- Keeps fresh water, up to 0.5 m deep, from creeping along a toy motor's shaft into a dry box.
- Steel shaft, 0.8 mm, turning at up to about 12,000 rpm, in both directions on some of the motors.
- Housing: a round pocket 4.7 mm across and 1.8 mm deep, measured from the motor's face. A wall with a 1.2 mm hole closes it on the water side. The pocket's mouth, at the motor, is flared to 5.1 mm.
- The weakest of the motors gives 0.24 mN m and its load needs 0.16, so seal and bearings together may take at most 0.08 mN m.
- Grease may be packed in at assembly.
- Three per toy: 300,000 a year.

With so little torque to spare, the squeeze that seals the housing must not reach the shaft. I therefore give the seal a stiff rim and a separate thin lip, joined by a web of 0.5 mm.

The rim is 5.0 mm across in a 4.7 mm pocket, so it is squeezed by 0.15 mm all round. The seal is 1.6 mm thick in 1.8 mm of depth and is not clamped endways. The lip is a cone, 0.3 mm thick at its end, with a 0.65 mm hole that the 0.8 mm shaft stretches slightly. I estimate 0.3 N on the shaft. With friction of 0.4 that costs 0.3 x 0.4 x 0.4 mm = 0.05 mN m.

The cone points at the water, so pressure closes it. The groove between cone and rim holds grease. It is compression moulded in silicone of 60 Shore A, and one core pin forms the whole bore of the lip, so no parting line crosses the middle of the running face. But the pin meets the mould half that forms the groove right at the lip's end, where the 0.65 mm hole runs on the shaft, and flash can form on that edge. The seals must therefore be deflashed, frozen, and none may be fitted with flash left in its hole.

The model, in OpenSCAD:

```openscad
// Shaft seal. A stiff rim seals in the gland. A thin cone on a web, which points at the water, lies lightly on the shaft; the groove between them holds grease.

$fn = 96;

seal_d = 5;
seal_t = 1.6;
seal_rim = 0.8;
seal_web = 0.5;
seal_lip_d = 0.65;
seal_lip_t = 0.3;
seal_lip_z = 1.3;

rim = seal_d / 2;
lip = seal_lip_d / 2;

module seal() {
    outside = [
        [rim - 0.3, 0],
        [rim, 0.5],
        [rim, seal_t - 0.5],
        [rim - 0.3, seal_t],
        [rim - seal_rim + 0.1, seal_t],
        [rim - seal_rim, seal_web]
    ];
    cone = [
        [lip + 0.85, seal_web],
        [lip + seal_lip_t, seal_lip_z],
        [lip, seal_lip_z],
        [lip, seal_lip_z - 0.25],
        [lip + seal_web, 0]
    ];
    rotate_extrude()
        polygon(concat(outside, cone));
}

seal();
```
